Weight plates hang on pegs at the sides of a cable machine's carriage. A loose adapter sleeve makes each peg thick enough for plates with a large bore, and this part stops the sleeve at the right place.

- Peg: 25 mm round steel tube, standing 170 mm out of an arm and rising 5 degrees.
- Adapter: 150 mm long, 25.4 mm bore, with a 62 mm flange at its inner end. It slides on from the peg's tip and must finish flush with it.
- Up to 35 kg of plates a peg, pushed on by hand, often with a knock.
- It stays on the peg when the adapter is taken off.
- 6,000 a year, indoors.

A shoulder is all that is needed, 150 mm from the peg's tip: a flat ring, welded on. Plates on the rising peg lean inward with only 345 × sin 5° = 30 N, so the knocks count for more than the weight.

The ring is 38 mm outside, which gives the adapter a shoulder 6 mm wide and stays well inside its 62 mm flange. The bore is 25.35 mm, so that the ring slides along the peg to its place before welding. At 4 mm thick it leaves 16 mm to the arm. The weld goes on that side, and the face toward the adapter stays flat.

Laser cut from S235 sheet, deburred by tumbling, and powder coated with the carriage.

The model, in CadQuery:

```python
"""Peg ring."""

import cadquery as cq

PLATE = 4
BAR = 25  # bars, pegs and rods; takes weight plates of 25 mm bore
WELD_FIT = 0.35
WELD_HOLE = BAR + WELD_FIT
PIVOT_SLEEVE = 38

outside = PIVOT_SLEEVE
bore = WELD_HOLE
t = PLATE

result = cq.Workplane("XY").circle(outside / 2).circle(bore / 2).extrude(t)
```
